This is the first bone of a finger or thumb in a cord-driven prosthetic hand. Datum: its rear hinge axis; x toward the fingertip, z toward the finger's back.

- Hinges at x = 0 and x = 25, on 5 mm pins.
- Rear: runs in a 6 mm slot in the palm, whose underside is at z = −6.5. Bends 95 degrees on a finger; on the thumb, the palm's fork meets the bone's rear lower corner and ends the bend at 80. When straight, it must stop on a bar whose front face is at x = 0, from z = 6.9 to 11.
- Front: enters a fork with a 6 mm slot, cheeks of radius 6.5 and an underside at z = −6.5. Bends 90 degrees. When straight, it must stop the fork's two wings, whose rear faces are at x = 21, up to z = 7.5.
- A 0.9 mm closing cord passes below both hinges and must not bowstring. A 1 mm elastic passes above them.
- A knock puts 180 N on the rear stop and 144 N on the front one.
- The finger may be 13 mm wide.
- Sixty a year.

Two tongues, 5.4 mm wide and of radius 6.5, run in the 6 mm slots with 0.3 mm a side. Their bores are 5.5 mm. Between them the waist swells to 11.6 mm.

The stops are part of the shape. A square block over the rear hinge rises to z = 10.5 and meets the palm's bar; 180 N on about 4.8 × 3.3 mm is 11 MPa. Two ridges at x = 21 meet the fork's wings. Underneath, the waist's corners lie where the flat undersides meet at 95 and 90 degrees, so they end the closing travel. On the thumb, the rear corner meets the palm's fork at 80.

The cord follows a groove round the rear tongue, 5.9 mm from the axis, then a tunnel over a round-edged bar 1.3 mm thick. That bar stops it bowstringing. The elastic has a 2 mm tunnel above both bores.

It is printed in PLA on its underside, so the layers run along the finger. The bores need no support.

The model, in CadQuery:

```python
"""Link."""

import math
import cadquery as cq

KNUCKLE_RANGE = 95
MIDDLE_RANGE = 90
LOBE_R = 6.5  # tongues, forks and the knuckle block
TONGUE_W = 5.4
SWING_GAP = 0.4  # round each lobe
PIN_PLAY = 0.5  # on the diameter, in a running bore
PIN_D = 5
LEAD_IN = 0.3
LINK = 25  # between its two hinges
FINGER_W = 11.6
BACK_Z = 7.5
WING_X = 4  # the fork's wings, behind the middle hinge
STOP_Z, STOP_L = 10.5, 4  # the link's stop, over the knuckle
ELASTIC_Z = (5.5, 4.3)
TUNNEL_D, GROOVE_W, GROOVE_Z = 2, 2.2, -3.2
GROOVE_R, GROOVE_AT = 5, (-0.5, -0.4)  # round the rear tongue: the cord's lever is 6 and the elastic's 5 or more
CORD_BRIDGE = (8.5, 20.5)
CORD_FLOOR = 1.3
HEEL_X = LOBE_R * math.tan(math.radians(KNUCKLE_RANGE / 2))  # the link's corner that meets the palm's rim


def polar(radius, degrees, centre=(0, 0)):
    return centre[0] + radius * math.cos(math.radians(degrees)), centre[1] + radius * math.sin(math.radians(degrees))


def tan(degrees):
    return math.tan(math.radians(degrees))


def rod(a, b, d):
    way = cq.Vector(*b) - cq.Vector(*a)
    return cq.Workplane(cq.Plane(origin=a, normal=way)).circle(d / 2).extrude(way.Length)


def bore(d, y0, y1):
    """A hole along Y from y0 to y1, with a lead-in at both mouths, and 0.1 past them."""
    r, mouth = d / 2, d / 2 + LEAD_IN + 0.1
    return (
        cq.Workplane("XY")
        .polyline([(0, y0 - 0.1), (mouth, y0 - 0.1), (r, y0 + LEAD_IN), (r, y1 - LEAD_IN), (mouth, y1 + 0.1), (0, y1 + 0.1)])
        .close()
        .revolve(360, (0, 0), (0, 1))
    )


def cord_bar(ends):
    """A round-edged bar under the closing cord."""
    return (
        cq.Workplane("XZ")
        .center(sum(ends) / 2, CORD_FLOOR / 2 - LOBE_R)
        .slot2D(ends[1] - ends[0], CORD_FLOOR)
        .extrude(GROOVE_W, both=True)
    )


clear = LOBE_R + SWING_GAP
ridge = (LINK - WING_X, math.sqrt(clear ** 2 - WING_X ** 2))

# The waist: its rear corner stops the knuckle, its front corner and two ridges stop the middle joint.
flanks = (
    cq.Workplane("YZ")
    .moveTo(4.5, BACK_Z + 0.2)
    .threePointArc((FINGER_W / 2, 0), (4.9, -LOBE_R - 0.2))
    .lineTo(-4.9, -LOBE_R - 0.2)
    .threePointArc((-FINGER_W / 2, 0), (-4.5, BACK_Z + 0.2))
    .close()
    .extrude(LINK)
)
link = (
    cq.Workplane("XZ")
    .moveTo(*polar(clear, 0))
    .lineTo(HEEL_X, -LOBE_R)
    .lineTo(LINK - LOBE_R * tan(MIDDLE_RANGE / 2), -LOBE_R)
    .lineTo(*polar(clear, 195, (LINK, 0)))
    .radiusArc(ridge, clear)
    .lineTo(ridge[0], BACK_Z)
    .threePointArc((12, BACK_Z - 0.6), (5, BACK_Z - 0.4))
    .lineTo(*polar(clear, 43))
    .radiusArc(polar(clear, 0), clear)
    .close()
    .extrude(FINGER_W, both=True)
    .intersect(flanks)
)
link = (
    link.edges()
    .filter(lambda e: e.Center().z > LOBE_R and abs(e.Center().y) > 4 and e.Length() > 10)
    .fillet(1.2)
)
link = link.cut(
    cq.Workplane("XY")
    .box(LINK - ridge[0] + 2, TONGUE_W, STOP_Z - LOBE_R, centered=(False, True, False))
    .translate((ridge[0] - 2, 0, LOBE_R))
)

# Both tongues, and the stop that meets the palm's bar
tongues = (
    cq.Workplane("XZ", origin=(0, TONGUE_W / 2, 0))
    .moveTo(0, STOP_Z)
    .lineTo(STOP_L, STOP_Z)
    .radiusArc((12, LOBE_R), -12)
    .lineTo(LINK, LOBE_R)
    .threePointArc((LINK + LOBE_R, 0), (LINK, -LOBE_R))
    .lineTo(0, -LOBE_R)
    .threePointArc((-LOBE_R, 0), (0, LOBE_R))
    .close()
    .extrude(TONGUE_W)
    .edges(cq.selectors.NearestToPointSelector((STOP_L, 0, STOP_Z)))
    .fillet(2)
    .faces("|Y")
    .edges()
    .chamfer(LEAD_IN)
)
hole = bore(PIN_D + PIN_PLAY, -TONGUE_W / 2, TONGUE_W / 2)
link = link.union(tongues).cut(hole).cut(hole.translate((LINK, 0, 0)))

# The elastic's tunnel above the bores; a groove round the rear tongue, which runs on below them as the cord's tunnel
link = link.cut(rod((-1, 0, ELASTIC_Z[0]), (LINK + LOBE_R, 0, ELASTIC_Z[1]), TUNNEL_D))
groove = (
    cq.Workplane("XZ")
    .polyline([(0, 0), (0, clear), (-12, clear), (-12, -12), (LINK + 12, -12), (LINK + 12, GROOVE_Z - 1), (LINK / 2, GROOVE_Z), (2, GROOVE_Z)])
    .close()
    .extrude(GROOVE_W / 2, both=True)
    .cut(cq.Workplane("XZ").center(*GROOVE_AT).circle(GROOVE_R).extrude(GROOVE_W, both=True))
    .cut(cord_bar(CORD_BRIDGE))
)
result = link.cut(groove)
```
